Racks of up to 600 kg rest on this part while a driverless vehicle carries and turns them.

- Rack: flat steel underside, wanting support over at least 500 x 650 mm. On an uneven rack, half the weight may rest on each short end.
- Below: a steel ring, 456 mm outside and 340 mm inside, with eight 9 mm holes on a 430 mm circle, the first 22.5 degrees off the long axis. M8 screws with nuts beneath; nothing may stand above the load face.
- A camera below reads a code at the rack's middle and needs a clear view at least 200 mm across.
- It turns between the rack's legs, which leave a 1,050 mm square.
- Mass counts: the vehicle also works on mezzanines.
- Indoor use; hands touch the edges.
- Yearly need: 400.

The worst case is half the rack's weight on one short end. With a length of 760 mm the plate overhangs its ring by 380 - 228 = 152 mm, so 2,940 x 152 bends a section of 600 x 12² / 6 = 14,400 mm³: 31 MPa on average. Aluminium 6061-T6 bears that easily at 12 mm. The plate weighs 13 kg, where steel of the same thickness would weigh 39.

At 600 x 760 mm it gives more than the support asked for. Corners of 100 mm radius keep it within 445 mm of the axis, well clear of the rack's legs as it turns.

The eight screws are countersunk, so the load face stays flat, and 12 mm is deep enough to hold their heads with metal beneath. The middle is cut out to 220 mm for the camera. It is laser cut, its edges are broken by 0.5 mm for hands, and it is powder coated.

The model, in build123d:

```python
"""Top plate."""

import math
from collections import namedtuple
from build123d import *

TOP_W, TOP_L, TOP_T, TOP_R = 600, 760, 12, 100
TOP_BORE = 220  # the camera below looks up through it
STAND_PCD, STAND_PHASE = 430, 22.5
METRIC = {3: (0.5, 3.4, 5.5, 2.5), 4: (0.7, 4.5, 7, 3), 5: (0.8, 5.5, 8.5, 4), 6: (1, 6.6, 10, 5), 8: (1.25, 9, 13, 6), 10: (1.5, 11, 16, 8)}
COUNTERBORE = {5: (10, 5.5), 6: (11, 6.5), 8: (15, 9)}
SINK, EDGE = 2.24, 0.5  # ISO 10642 head over thread; lead-in chamfer, and the break of a cut edge that a hand meets
HIGH = (Align.CENTER, Align.CENTER, Align.MAX)
UP = (0, 0, 1)


def polar(r, angle):
    return r * math.cos(math.radians(angle)), r * math.sin(math.radians(angle))


def ring(pcd, count, phase=0, about=(0, 0)):
    return [(about[0] + x, about[1] + y) for x, y in (polar(pcd / 2, phase + 360 * k / count) for k in range(count))]


def level(z, points):
    return [(x, y, z) for x, y in points]


Holes = namedtuple("Holes", "kind d at out depth blind", defaults=[False])


def drill(*tables):
    for h in tables:
        with Locations(*[Plane(p, z_dir=h.out) for p in h.at]):
            width = METRIC[h.d][1] if h.kind in ("clear", "sunk", "cbore") else h.d
            Cylinder(width / 2, h.depth, align=HIGH, mode=Mode.SUBTRACT)
            if h.kind == "sunk":
                Cone(h.d / 2, SINK * h.d / 2, (SINK - 1) * h.d / 2, align=HIGH, mode=Mode.SUBTRACT)
            if h.kind == "cbore":
                Cylinder(COUNTERBORE[h.d][0] / 2, COUNTERBORE[h.d][1], align=HIGH, mode=Mode.SUBTRACT)
            if h.kind == "ream":
                Cone(h.d / 2, h.d / 2 + EDGE, EDGE, align=HIGH, mode=Mode.SUBTRACT)
            if h.kind == "tap" and h.blind:
                pitch = METRIC[h.d][0]
                Cylinder(round(h.d - pitch, 1) / 2, h.depth + 3 * pitch, align=HIGH, mode=Mode.SUBTRACT)


STAND_BOLTS = ring(STAND_PCD, 8, STAND_PHASE)
TOP_HOLES = Holes("sunk", 8, level(TOP_T, STAND_BOLTS), UP, TOP_T)

with BuildPart() as plate:
    with BuildSketch():
        RectangleRounded(TOP_W, TOP_L, TOP_R)
        Circle(TOP_BORE / 2, mode=Mode.SUBTRACT)
    extrude(amount=TOP_T)
    chamfer(plate.faces().filter_by(Plane.XY).edges(), EDGE)
    drill(TOP_HOLES)

result = plate.part
```
